- Datum is the motor's mounting face, z to the rear.
- Machine end: 35 mm, from z −79 to a 45 mm shoulder at −3. Tip loads are 1176 N radial and 490 N axial; torque peaks at 28.7 N m, speed at 3000 rpm.
- A 45 mm oil seal may run just behind the shoulder.
- Front bearing, pressed on from the front: 45 bore, z 12 to 31, fixed both ways.
- Rotor core and balance rings, from the rear: 50 bore, z 45 to 96.
- Rear bearing: 30 bore, z 101 to 117, load 1350 N.
- The rear bracket's hole is 21 mm wide, up to z 124.5.
- Encoder: 10 mm blind bore from z 126.5, held by an M4 screw in the shaft's end at z 138.
- 12,000 a year.

Bending is worst at the 35 mm shoulder: 32 × 1176 × 76/(π × 35³) = 21 MPa. Plain C45 carries that easily, with a 1.2 mm fillet in the corner. The shaft is turned from bar and ground between centres, since its fits must run true to each other.

One 56 mm collar, z 31 to 45, stops the front bearing on one side and the rotor on the other. From there the steps fall toward both ends, so each piece slides on from its own side. The seal land is 44.9 mm, just under the 45.01 bearing seat, so the bearing passes over it. A circlip groove ahead of the bearing takes the inward thrust.

The core seat is 50.06 mm for a shrink fit. Undercuts 2 wide let the grinding wheel run out. A 20 mm neck clears the bracket, and the 9.98 stub lets the encoder turn until it is clamped.

The part in OpenSCAD (millimetres):

```openscad
// Shaft.

$fn = 192;
eps = 0.01;

PITCH = 0.7;  // M4
TAP_DRILL = 3.3;
FRONT_BEARING = [45, 85, 19];  // 6209
FRONT_BEARING_AT = 12;
REAR_BEARING = [30, 62, 16];  // 6206
REAR_BEARING_AT = 101;
COLLAR_AT = FRONT_BEARING_AT + FRONT_BEARING[2];
SHEETS = 90;
SHEET_T = 0.5;
STACK_AT = 48;
STACK = SHEETS * SHEET_T;
STACK_END = STACK_AT + STACK;
SHAFT_OUT = 79;
SHAFT_R = 35 / 2;
SHOULDER_AT = -3;
SHAFT_FILLET = 1.2;
CENTRE_HOLE_D = 6.7;
SEAL_LAND_R = 22.45;
COLLAR_R = 28;
CORE_SEAT_R = 25;
REAR_COLLAR_R = 18.5;
NECK_R = 10;
STUB_R = 5;
CLIP_GROOVE_W = 1.85;
CLIP_GROOVE_R = 42.5 / 2;
NECK_END = 124;
SHAFT_END = 138;
END_THREAD = 10;
UNDERCUT_W = 2;
UNDERCUT = 0.3;
BEARING_TIGHT = 0.005;  // on the radius
CORE_TIGHT = 0.03;
RING_T = 3;

CORE_AT = STACK_AT - RING_T;
CORE_END = STACK_END + RING_T;
REAR_BEARING_END = REAR_BEARING_AT + REAR_BEARING[2];
CLIP_AT = FRONT_BEARING_AT - CLIP_GROOVE_W;
FRONT_JOURNAL_R = FRONT_BEARING[0] / 2 + BEARING_TIGHT;
REAR_JOURNAL_R = REAR_BEARING[0] / 2 + BEARING_TIGHT;
CORE_JOURNAL_R = CORE_SEAT_R + CORE_TIGHT;
STUB_JOURNAL_R = STUB_R - 0.01;

// [radius, start, end]
SHAFT_GROOVES = [
    [CLIP_GROOVE_R, CLIP_AT, FRONT_BEARING_AT],
    [FRONT_JOURNAL_R - UNDERCUT, COLLAR_AT - UNDERCUT_W, COLLAR_AT],
    [CORE_JOURNAL_R - UNDERCUT, CORE_AT, CORE_AT + UNDERCUT_W],
    [REAR_JOURNAL_R - UNDERCUT, REAR_BEARING_AT, REAR_BEARING_AT + UNDERCUT_W],
    [STUB_JOURNAL_R - UNDERCUT, NECK_END, NECK_END + UNDERCUT_W]
];

// From the tip to the collar.
shaft_front = [
    [SHAFT_R - 1, -SHAFT_OUT],
    [SHAFT_R, 1 - SHAFT_OUT],
    for (i = [0:24])
        let (a = 180 - i * 90 / 24)
        [SHAFT_R + SHAFT_FILLET * (1 + cos(a)), SHOULDER_AT - SHAFT_FILLET * (1 - sin(a))],
    [SEAL_LAND_R - 1, SHOULDER_AT],
    [SEAL_LAND_R, SHOULDER_AT + 1],
    [SEAL_LAND_R, CLIP_AT + 0.5],
    [FRONT_JOURNAL_R, CLIP_AT + 1],
    [FRONT_JOURNAL_R, COLLAR_AT],
    [COLLAR_R - 0.5, COLLAR_AT],
    [COLLAR_R, COLLAR_AT + 0.5]
];

// One step of the shaft, chamfered at its far end.
function step(r, start, end) = [[r, start], [r, end - 0.5], [r - 0.5, end]];

// From the collar to the encoder's end.
shaft_rear = concat(
    [[COLLAR_R, CORE_AT - 0.5], [COLLAR_R - 0.5, CORE_AT]],
    step(CORE_JOURNAL_R, CORE_AT, CORE_END + 1),
    step(REAR_COLLAR_R, CORE_END + 1, REAR_BEARING_AT),
    step(REAR_JOURNAL_R, REAR_BEARING_AT, REAR_BEARING_END + 0.5),
    step(NECK_R, REAR_BEARING_END + 0.5, NECK_END),
    step(STUB_JOURNAL_R, NECK_END, SHAFT_END)
);

CENTRE_DRILL_D = 3.15;  // 60 degree centres
CENTRE_DEEP = 7;
END_CENTRE_D = 5.5;
pilot = CENTRE_DRILL_D / 2;

// Half sections (radius, z), to be revolved about Z.

module ring(inner, outer, start, end) {
    translate([inner, start]) square([outer - inner, end - start]);
}

// A centre that opens at z = 0 and narrows upwards.
module cone(d) {
    polygon([[0, -eps], [d / 2, -eps], [d / 2, 0], [0, d / 2 / tan(30)]]);
}

// A blind tapped hole that goes down from z = 0.
module tapped(d, thread, drilled) {
    core = TAP_DRILL / 2;
    polygon([
        [0, eps], [d / 2, eps], [d / 2, -thread], [core, -thread],
        [core, -drilled], [0, -drilled - core * tan(20)]
    ]);
}

module centre_drill() {
    polygon([
        [0, -eps], [pilot, -eps], [pilot, CENTRE_DEEP],
        [0, CENTRE_DEEP + pilot * tan(20)]
    ]);
}

rotate_extrude()
difference() {
    polygon(concat([[0, -SHAFT_OUT]], shaft_front, shaft_rear, [[0, SHAFT_END]]));

    for (g = SHAFT_GROOVES)
        ring(g[0], COLLAR_R + 1, g[1], g[2]);

    translate([0, -SHAFT_OUT]) {
        cone(CENTRE_HOLE_D);
        centre_drill();
    }

    translate([0, SHAFT_END]) {
        mirror([0, 1]) cone(END_CENTRE_D);
        tapped(4, END_THREAD, END_THREAD + 2 * PITCH);
    }
}
```
